The wrist of a robot hand bends about this piece, which joins a fork on the forearm to a block between the fork's arms. Measured along the bending axis from the block's centre, the block reaches 7 mm to each side with a 7 mm reamed bore, the fork's two greased bearings of 7.05 mm bore lie from 7.1 to 13.2 mm, and the fork's outer faces are at 13.4 mm; a 5 mm pin for the other wrist axis, held tight in the block, crosses the centre at a right angle. Each bearing loads the piece with up to 1,000 N across its length while it swings through 87°, and we need 200 a year.

With 1,000 N at the middle of a bearing, 3.15 mm outside the block, the pin bends with 3.15 N m at the block's face. An 8 mm tube with a 4 mm bore has a section modulus of 46.7 mm³ there, so it sees 67 MPa. The bore takes a quarter of the mass and only 6% of the bending strength.

I turn it from 42CrMo4, harden it to 50 HRC for the bearings and grind it to 7.98 mm, which slides into the block once that is reamed to 8 mm. At 26.4 mm long it ends 0.2 mm inside the fork's faces.

A 5.1 mm cross hole lets the other axis's pin through with 0.1 mm of play. That pin keeps this one in place, so it needs no clip or head. The hole leaves only two slivers at the centre, and the block doesn't relieve them: when both bearings push the same way, the 3.15 N m run on through the centre, as the sliding fit leaves the pin free to bow. The load comes from the wrist's actuators and runs nearly along the forearm, square to the hole near mid-swing, so the 87° swing turns it about 43.5° from square towards the hole's axis. In a 7 mm pin, which would suit the bores as given, the slivers would be 0.94 mm thick and their edges would see 820 MPa, where this steel bears about 700 MPa in endless bending even without a notch.

Such a pin could crack at the hole, so I make it 8 mm. Its slivers are 1.44 mm thick and see 320 MPa; the notch at the hole's edge about doubles that, to 640 MPa, which the steel still bears. It wouldn't bear such a load straight along the hole, which would bring 400 MPa, or 800 MPa with the notch. I ask the block's designer to ream it to 8 mm, and the fork's designer to bore the bearings to 8.05 mm and to make their outsides and seats 1 mm larger.

CAD program (CadQuery, mm):

```python
"""Pitch pin. One pin through fork and cross; the yaw pin passes through it and keeps it in."""

import cadquery as cq

TIGHT = 0.02  # the pin is ground so much under its nominal size
CROSS_HALF = 7
EYE_T = 5
YAW_PIN_D = 5
PITCH_PIN_D = 8  # leaves 1.44 mm on each side of the yaw pin's hole; a 7 mm pin could crack there
WRIST_FLANGE = 1.3
EYE_IN = CROSS_HALF + 0.1 + WRIST_FLANGE
EYE_OUT = EYE_IN + EYE_T


def tube(profile, d, lead=0.2):
    """Closes an outer profile round a bore with a lead-in at both ends."""
    z0, z1, r = profile[0][1], profile[-1][1], d / 2
    return [(r, z0 + lead), (r + lead, z0), *profile, (r + lead, z1), (r, z1 - lead)]


PITCH_PIN_R, PITCH_PIN_END, PITCH_PIN_BORE = (PITCH_PIN_D - TIGHT) / 2, EYE_OUT - 0.2, 4
PITCH_PIN_PROFILE = [(PITCH_PIN_R - 0.4, -PITCH_PIN_END), (PITCH_PIN_R, 0.4 - PITCH_PIN_END), (PITCH_PIN_R, PITCH_PIN_END - 0.4), (PITCH_PIN_R - 0.4, PITCH_PIN_END)]

pin = (
    cq.Workplane("XZ")
    .polyline(tube(PITCH_PIN_PROFILE, PITCH_PIN_BORE))
    .close()
    .revolve(360, (0, 0, 0), (0, 1, 0))
)
yaw_hole = (
    cq.Workplane("XZ", origin=(0, PITCH_PIN_D / 2, 0))
    .circle((YAW_PIN_D + 0.1) / 2)
    .extrude(PITCH_PIN_D)
)

result = pin.cut(yaw_hole)
```
